Closing the top of a gate valve's vacuum housing, this part is taken off whenever the door seal inside is renewed, with the valve still between two chamber faces 80 mm apart. The housing's top is 80 x 350 mm with a round-ended opening of 40 x 302 mm; measured from its centre, a 3 mm rubber ring lies in a housing groove on a 50 x 312 mm line, and M5 threads 10.5 mm deep stand at x = ±33 mm with y = ±28, ±84 and ±140 mm, and at x = 0 with y = ±165 mm. It carries 1 bar against vacuum at up to 120 °C, and 300 are made a year.

The lid must hold 1 bar, seal on a ring that lies in the housing, and come off between the chambers. It is a plate of 6061-T6, milled to 79 x 349 mm, so 0.5 mm is free on each side when it is lifted out. A plain plate would have nothing to break it loose with: rubber baked at 120 °C sticks, the chambers cover the long sides, and the plain ends lie flat on the housing. So it has two M6 threads right through, at x = ±33 mm and y = 0, outside the seal; screws driven through them against the housing's top push the lid off and then serve as handles.

The ring's groove is in the housing, so the lid's underside stays flat and is easy to wipe. All fourteen 5.5 mm holes and both M6 threads lie outside the seal, and no screw can leak into the vacuum.

Pressure does not set the thickness. Across the 50 mm between the ring's long sides, 0.1 MPa bends a 1 mm strip with 0.1 x 50²/8 = 31 N mm, which is 1.2 MPa in 12.5 mm of metal. The screws set it instead: their heads are sunk 5.5 mm, and 7 mm remain under them. An M5 x 16 screw then reaches 9 mm into the housing, short of the end of its thread.

The part in OpenSCAD (millimetres):

```openscad
// Lid.

$fn = 96;

HOUSING_W = 80;
HOUSING_L = 350;
LID_W = HOUSING_W - 1;
LID_L = HOUSING_L - 1;
LID_T = 12.5;
CLEAR = 5.5;            // M5 clearance diameter
HEAD_SEAT = [10, 5.5];  // M5 head seat: diameter, depth
JACK_D = 5;             // tapping drill for the M6 threads that push the lid off
SIDES = [-1, 1];
eps = 0.01;

function both(sizes) = [for (size = sizes, side = SIDES) side * size];

LID_SCREWS = concat(
    [for (x = both([33]), y = both([28, 84, 140])) [x, y]],
    [for (y = both([165])) [0, y]]
);
JACK_THREADS = [for (x = both([33])) [x, 0]];

// Clearance hole with a sunk head seat, going down from the origin.
module screw_hole() {
    translate([0, 0, -LID_T - eps])
        cylinder(d = CLEAR, h = LID_T + 2 * eps);
    translate([0, 0, -HEAD_SEAT[1]])
        cylinder(d = HEAD_SEAT[0], h = HEAD_SEAT[1] + eps);
}

difference() {
    translate([-LID_W / 2, -LID_L / 2, 0])
        cube([LID_W, LID_L, LID_T]);
    for (spot = LID_SCREWS)
        translate([spot[0], spot[1], LID_T])
            screw_hole();
    for (spot = JACK_THREADS)
        translate([spot[0], spot[1], -eps])
            cylinder(d = JACK_D, h = LID_T + 2 * eps);
}
```
